- Keeps a copper jaw pressed on a fuse cap for years while it is warm.
- Datum: the cap's axis, with heights from the jaw's middle; mm.
- Jaw: two leaves 0.8 thick, one on each side, with outer faces 5.95 from the axis when a cap is in. Their joining back has its rear face 17.9 behind the axis.
- A wall stands 18.55 behind the axis. The side walls are 7.8 from it.
- Above +0.65 some jaws flare outwards, so stay below that. The jaw's lower edge is at -2.6.
- About 5 N is wanted on each leaf, close to the cap's axis.
- It is pushed on from behind after the jaw is formed, and carries no current by design.
- 800,000 pieces a year.

Stainless 301 strip keeps its force at temperatures where copper relaxes, so the steel does the pressing and the copper carries the current. A U shape reaches both leaves from behind in one piece, which suits shearing and forming from strip.

Only 0.65 mm is free behind the jaw, so the strip is 0.6 mm thick. At 3.2 mm high it fits beneath the flares. Bends have a 2.4 mm radius, four times the thickness, because hard strip cracks in tight ones.

The legs lean in to press near the cap's axis, then turn outwards at the tips so that they ride over the leaves when pushed on.

Nothing clamps the back, so it bends along with the legs. Lever squared, summed along half the U from its middle to where the leg presses, comes to 1,150 in the back, 1,160 in the bend and 1,020 in the leg, about 3,330 mm³ in all. Each leg has a rate of 190,000 x 0.058 / 3,330 ≈ 3.3 N/mm. For 5 N it must be spread about 1.5 mm. With this shape the cap spreads it only about 0.4 mm, so the forming tool has to set each leg in by roughly another 1.1 mm. That brings the tips about 0.8 mm inside the outer faces of the empty jaw, so the tool that pushes the spring on has to start them apart.

The model, in build123d:

```python
"""Jaw spring. The cap's axis is at x = 0, y = FUSE_Y, and the back is towards +y.

z is from the spring's own middle, which sits 1 below the jaw's middle.
"""

from build123d import *

FUSE_D = 10.3
FUSE_Y = -33
STRIP_T = 0.8
JAW_BACK = -15.1
JAW_SQUEEZE = 0.2
SPRING_T, SPRING_R, SPRING_HEIGHT = 0.6, 2.4, 3.2
LEAF_X = FUSE_D / 2 - JAW_SQUEEZE + STRIP_T / 2


def strip(path, thickness, radius):
    """The section of a strip bent along a middle line."""
    with BuildSketch() as sketch:
        with BuildLine():
            FilletPolyline(path, radius=radius + thickness / 2)
        trace(line_width=thickness)
    return sketch.sketch


SPRING_PATH = [(0, JAW_BACK + SPRING_T / 2), (LEAF_X + 1.3, JAW_BACK + SPRING_T / 2), (LEAF_X + 0.5, FUSE_Y + 0.5), (LEAF_X + 1.2, FUSE_Y - 1.7)]


def u_shape(half):
    return [(-x, y) for x, y in reversed(half[1:])] + half[1:]


with BuildPart() as part:
    with BuildSketch():
        add(strip(u_shape(SPRING_PATH), SPRING_T, SPRING_R))
    extrude(amount=SPRING_HEIGHT / 2, both=True)

result = part.part
```
